In a rover's hollow beam, a motor lead runs from a joint drive into the wiring cavity through a passage that sand must not follow. Take x from the joint's axis toward the cavity, and z outward from the beam's inner face. The passage is 14 mm wide, has its floor at z = 19 and is open outward. It runs from a 66 mm round bore about the axis to the cavity at x = 55. The drive's 92 mm round plate already covers it from z = 40 outward, and the cavity's gasket will lie at z = 57.2.

The 5.8 mm lead lies along the middle at z = 24.5, with its connector on, when this stopper goes in from the cavity. It must come out again for service. Nothing loads it. Make twelve a year.

The lead is there first and its connector is too big for a close hole, so the plug has to straddle it. A 6.6 mm slot, open at the floor and rounded over the lead's centre, drops over the 5.8 mm jacket.

The body is stepped, because it must slide in from the cavity under a plate that is already fitted. From x = 34 to 47 it stops at z = 39.6, 0.4 mm under the plate. Beyond the plate's rim, from x = 47 to 55, it rises to z = 56.8, just short of the gasket. It is 13.6 mm wide in the 14 mm passage.

Those gaps are meant for peelable silicone, which seals the plug and still lets go of it for service. The slot also leaves 2.6 mm open between lead and floor, so silicone must fill that space under the lead before the plug slides in. Once bedded, the plug sits flush with the cavity's end, and the 0.2 mm at each side leaves nothing to pull it out by. So its cavity face has a hole 3.3 mm wide and 12 mm deep, at mid-width and z = 34, into which an M4 screw is turned to draw it out. The hole is blind, so that no sand passes, and keeps at least 3.9 mm of plastic toward the slot below and the step above. The step and slot would take more than one set-up to mill, and a mould makes no sense for twelve a year, so it is sintered from PA12 powder.

The part in OpenSCAD (millimetres):

```openscad
// Lead plug. Bedded in peelable silicone, it shuts the way of the knee motor's lead against sand. The knee lies at the origin.

$fn = 96;

TRACK = 1200;
KNEE_INSET = 70;
BEAM_X = 425;
CLEAR_6 = 6.6;  // ISO 273, medium

MOTOR_Z = 52.5;
CASE_D = 92;
KNEE_BACK_Z = 65;
KNEE_SPIGOT_D = 66;
LEAD_RISE = 28;
BEAM_T = 60;
NOSE_WEB = 55;
KNEE_SEAT = TRACK / 2 - KNEE_INSET - KNEE_BACK_Z - BEAM_X;
LEAD_WAY = 14;  // from a knee's seat into the channel
LEAD_WAY_DEPTH = 41;
COVER_T = 2;
GASKET_T = 1;
GASKET_SQUEEZE = 0.2;
LEDGE_Z = BEAM_T - COVER_T - GASKET_T + GASKET_SQUEEZE;
CAP_Z = KNEE_BACK_Z + KNEE_SEAT;
KNEE_LEAD_Z = MOTOR_Z + LEAD_RISE;
DRAW_HOLE_D = 3.3;  // an M4 screw cuts its own thread here, and draws the plug out
DRAW_HOLE_DEPTH = 12;
DRAW_HOLE_Z = 34;

inner = KNEE_SPIGOT_D / 2 + 1;
step = CASE_D / 2 + 1;
floor = BEAM_T - LEAD_WAY_DEPTH;
play = 0.4;
eps = 0.01;

module body() {
    rotate([90, 0, 0])
        linear_extrude(LEAD_WAY - play, center = true)
            polygon([
                [inner, floor],
                [NOSE_WEB, floor],
                [NOSE_WEB, LEDGE_Z - play],
                [step, LEDGE_Z - play],
                [step, KNEE_SEAT - play],
                [inner, KNEE_SEAT - play]
            ]);
}

module lead_slot() {
    rise = CAP_Z - KNEE_LEAD_Z - floor;
    translate([inner - 1, 0, floor])
        rotate([90, 0, 90])
            linear_extrude(NOSE_WEB - inner + 2)
                hull()
                    for (y = [-rise, rise])
                        translate([0, y]) circle(d = CLEAR_6);
}

module draw_hole() {
    translate([NOSE_WEB - DRAW_HOLE_DEPTH, 0, DRAW_HOLE_Z])
        rotate([0, 90, 0])
            cylinder(d = DRAW_HOLE_D, h = DRAW_HOLE_DEPTH + eps);
}

difference() {
    body();
    lead_slot();
    draw_hole();
}
```
